- Last gear of a toy gear motor; it also forms one of the shaft ends that carry a road wheel.
- Datum: shaft axis, heights from the case's seam.
- Driven at 11.5 mm centres by a 15-tooth pinion, ratio 31:15: module 0.5, 20°, shift +0.3, tip 8.85 mm, from 5.0 to 8.2. A 15.85 mm wheel below that pinion can rise to 5.1.
- Sits on a steel rod, 2 mm square and 2.4 across its rounded corners, whose end at 16.2 locates it. The rod passes the torque to the other shaft end.
- Bearing: 5.54 mm hole from 6.85 to 10.1, in a boss 7.8 mm across.
- A loose gear below on the rod ends at 5.0 and needs 0.2 mm of play.
- The road wheel fits a 5.4 mm shaft with flats 3.7 mm apart, from 10.7 to 19.2.
- Loads: 78 mN m at stall; 25 N radial at 27.9, standing.
- 1,000,000 a year; indoors.

Gear and shaft end turn together, so one acetal moulding does both and needs no joint between them. Acetal also suits the greased journal.

The wheel has 31 teeth on a 2.6 mm face; at stall they carry 78 N mm / 7.75 mm = 10 N. Its web is sunk to 6.6, so that the bearing's boss can reach inside the wheel. A collar 6.8 mm across runs against the boss with 0.15 mm of play.

The rod stiffens the stub, and its socket is 11 mm deep, so the steel runs on under the road wheel's seat. The socket is 0.04 mm tight between the stub's thick sides only. Under the flats the walls are about 0.8 mm, so there it is 0.02 mm clear. A vent lets the air out as the rod goes in.

Three gate wells in the underside surround the small hub that faces the loose gear. The web also has two shallow curved grooves.

The model, in CadQuery:

```python
"""Output gear."""

from math import acos, cos, pi, radians, sin, sqrt, tan
import cadquery as cq

POCKET_DRAFT = 10
COVER_DEPTH = 10.1
ROOT_BLEND = 0.3
ROD_PRESS, ROD_PLAY = 0.04, 0.02  # the rod between a stub's thick sides, and between the thin walls under its flats
IDLER_END_PLAY = 0.2
LEAD_IN = 0.3
MODULE, PRESSURE_ANGLE = 0.5, 20
BACKLASH, ROOT_ROUND = 0.1, 0.15
OUTPUT_WHEEL = (31, -0.3, 16.35, 13.8)
FIRST_TOP_Z = 5
OUTPUT_WHEEL_Z, OUTPUT_WEB_Z, OUTPUT_SHOULDER_Z, OUTPUT_FACE = 5.4, 6.6, 6.7, 2.6
OUTPUT_HUB_D = 4
GATES, GATE_D, GATE_PIP, WELL_D, WELL_DEPTH = 3, 0.6, 0.25, 1.4, 0.4
OUTPUT_GATE_R = 3.2
ROD_SIDE, ROD_DIAGONAL, ROD_LENGTH, ROD_FOOT_Z = 2, 2.4, 31, -14.8  # hard-drawn wire, sized by its die across flats and corners
ROD_CORNER_R = (ROD_SIDE * sqrt(2) - ROD_DIAGONAL) / (2 * sqrt(2) - 2)
SHAFT_D, SHAFT_FLATS = 5.4, 3.7  # TT wheel shaft
JOURNAL_PROUD, FLATS_LENGTH = 0.6, 8.5
SHAFT_DRAFT, SHAFT_BLEND = 0.5, 0.2
SHAFT_HOLE_D, SHAFT_HOLE_DEPTH, VENT_D = 1.9, 1.9, 0.8
COLLAR_D = 6.8
WEB_R, WEB_GROOVE_R, WEB_GROOVE_WIDTH, WEB_GROOVE_DEPTH, WEB_GROOVE_ARC = 5.7, 4.8, 1, 0.3, 130


def slope(angle):
    return tan(radians(angle))


def polar(r, angle):
    return r * cos(angle), r * sin(angle)


def taper_pin(d, start, end, draft, flare=0):
    """A round boss or core pin on the Z axis: d across at start, thinner toward end. A flare at start blends a boss or leads into a hole."""
    way = 1 if end > start else -1
    root = [(d / 2 + flare, start), (d / 2, start + way * flare)] if flare else [(d / 2, start)]
    tip = (d / 2 - (abs(end - start) - flare) * slope(draft), end)
    return (
        cq.Workplane("XZ")
        .polyline([(0, start), *root, tip, (0, end)])
        .close()
        .revolve(360, (0, 0, 0), (0, 1, 0))
    )


def journal(start, face_z, play, flare):
    """The round part of a shaft end, or with play its bearing, out through the housing's face; both have the same draft."""
    end = face_z + JOURNAL_PROUD
    return taper_pin(SHAFT_D + play + 2 * (end - start - flare) * slope(SHAFT_DRAFT), start, end, SHAFT_DRAFT, flare)


def involute(angle):
    return tan(angle) - angle


def half_tooth(gear, r):
    """Half the angle that a tooth takes up at radius r; each gear of a pair gives half the backlash."""
    teeth, shift, *_ = gear
    base_r = MODULE * teeth / 2 * cos(radians(PRESSURE_ANGLE))
    thickness = MODULE * (pi / 2 + 2 * shift * slope(PRESSURE_ANGLE)) - BACKLASH / 2
    return thickness / (MODULE * teeth) + involute(radians(PRESSURE_ANGLE)) - involute(acos(min(base_r / r, 1)))


def gear_outline(gear, z):
    """Involute spur gear with round roots and a tooth on +X."""
    teeth, _, tip_d, root_d = gear
    root_r = root_d / 2
    foot_r = root_r + ROOT_ROUND
    flank_r = MODULE * teeth / 2 * cos(radians(PRESSURE_ANGLE))
    radii = [flank_r + (tip_d / 2 - flank_r) * (k / 4) ** 1.5 for k in range(5)]
    foot, pitch = half_tooth(gear, foot_r), 2 * pi / teeth
    outline = cq.Workplane("XY", origin=(0, 0, z)).moveTo(*polar(foot_r, -foot))
    for tooth in range(teeth):
        middle = tooth * pitch
        rising, falling = ([polar(r, middle + side * half_tooth(gear, r)) for r in radii] for side in (-1, 1))
        outline = (
            outline.lineTo(*rising[0])
            .spline(rising[1:], includeCurrent=True)
            .threePointArc(polar(tip_d / 2, middle), falling[-1])
            .spline(falling[-2::-1], includeCurrent=True)
            .lineTo(*polar(foot_r, middle + foot))
            .threePointArc(polar(root_r, middle + pitch / 2), polar(foot_r, middle + pitch - foot))
        )
    return outline.close()


def gate_places(r):
    return [polar(r, pi / 2 + 2 * pi * k / GATES) for k in range(GATES)]


def gate_wells(r, face_z, way):
    """The wells in a face that looks up (way = 1) or down (-1), each with the pip that its gate leaves."""
    floor_z = face_z - way * WELL_DEPTH
    well = taper_pin(WELL_D, face_z, floor_z, POCKET_DRAFT).cut(taper_pin(GATE_D, floor_z, floor_z + way * GATE_PIP, 0))
    return cq.Workplane("XY").pushPoints(gate_places(r)).eachpoint(lambda place: well.val().moved(place))


def shaft_stub(shoulder_z, face_z):
    """Journal and flatted end of the output shaft, from the shoulder inside the housing out through its face."""
    flats_z = face_z + JOURNAL_PROUD
    tip_z = flats_z + FLATS_LENGTH
    root, tip = (SHAFT_FLATS / 2, flats_z), (SHAFT_FLATS / 2 - FLATS_LENGTH * slope(SHAFT_DRAFT), tip_z)
    flats = (
        cq.Workplane("XZ")
        .polyline([root, (SHAFT_D, flats_z), (SHAFT_D, tip_z), tip])
        .close()
        .extrude(SHAFT_D, both=True)
        .edges("|Y").edges("<Z").edges("<X")
        .fillet(ROOT_BLEND)
        .mirror("YZ", union=True)
    )
    return (
        taper_pin(SHAFT_D, flats_z, tip_z, SHAFT_DRAFT)
        .cut(flats)
        .faces(">Z").edges()
        .chamfer(LEAD_IN)
        .union(journal(shoulder_z, face_z, 0, SHAFT_BLEND))
        .cut(taper_pin(SHAFT_HOLE_D, tip_z, tip_z - SHAFT_HOLE_DEPTH, 0))
    )


def rod_socket(mouth_z, floor_z, face_z):
    """Square socket with a lead-in. It grips only between the stub's two thick sides, which leaves 14 MPa in the thin walls under the flats.
    A vent leads from its floor into the hole in the tip."""
    width, height, corner = ROD_SIDE + ROD_PLAY, ROD_SIDE - ROD_PRESS, ROD_CORNER_R - ROD_PRESS
    section = cq.Sketch().rect(width, height).vertices().fillet(corner).reset()
    mouth = cq.Sketch().rect(width + 2 * LEAD_IN, height + 2 * LEAD_IN).vertices().fillet(corner + LEAD_IN).reset()
    plane = cq.Workplane("XY", origin=(0, 0, mouth_z))
    lead_in = plane.placeSketch(mouth, section.moved(cq.Location(cq.Vector(0, 0, LEAD_IN)))).loft()
    return (
        plane.placeSketch(section)
        .extrude(floor_z - mouth_z)
        .union(lead_in)
        .union(taper_pin(VENT_D, floor_z, face_z + JOURNAL_PROUD + FLATS_LENGTH - SHAFT_HOLE_DEPTH, 0))
    )


def web_grooves():
    inner, outer = WEB_GROOVE_R - WEB_GROOVE_WIDTH / 2, WEB_GROOVE_R + WEB_GROOVE_WIDTH / 2
    half = radians(WEB_GROOVE_ARC / 2)
    return (
        cq.Workplane("XY", origin=(0, 0, OUTPUT_WEB_Z))
        .moveTo(*polar(inner, -half))
        .threePointArc((inner, 0), polar(inner, half))
        .tangentArcPoint(polar(outer, half), relative=False)
        .threePointArc((outer, 0), polar(outer, -half))
        .tangentArcPoint(polar(inner, -half), relative=False)
        .close()
        .extrude(-WEB_GROOVE_DEPTH)
        .mirror("YZ", union=True)
    )


OUTPUT_SOCKET = (FIRST_TOP_Z + IDLER_END_PLAY, ROD_FOOT_Z + ROD_LENGTH, COVER_DEPTH)

gear = gear_outline(OUTPUT_WHEEL, OUTPUT_WHEEL_Z).extrude(OUTPUT_FACE)
gear = gear.union(taper_pin(OUTPUT_HUB_D, OUTPUT_WHEEL_Z, OUTPUT_SOCKET[0], 0))
# The web is sunk, so that the cover's bearing reaches into the wheel, and has two curved grooves
gear = gear.cut(taper_pin(2 * WEB_R, OUTPUT_WHEEL_Z + OUTPUT_FACE, OUTPUT_WEB_Z, POCKET_DRAFT))
gear = gear.cut(web_grooves())
gear = gear.union(taper_pin(COLLAR_D, OUTPUT_WEB_Z, OUTPUT_SHOULDER_Z, 0))
gear = gear.union(shaft_stub(OUTPUT_SHOULDER_Z, COVER_DEPTH))
gear = gear.cut(rod_socket(*OUTPUT_SOCKET))
gear = gear.cut(gate_wells(OUTPUT_GATE_R, OUTPUT_WHEEL_Z, -1))

result = gear
```
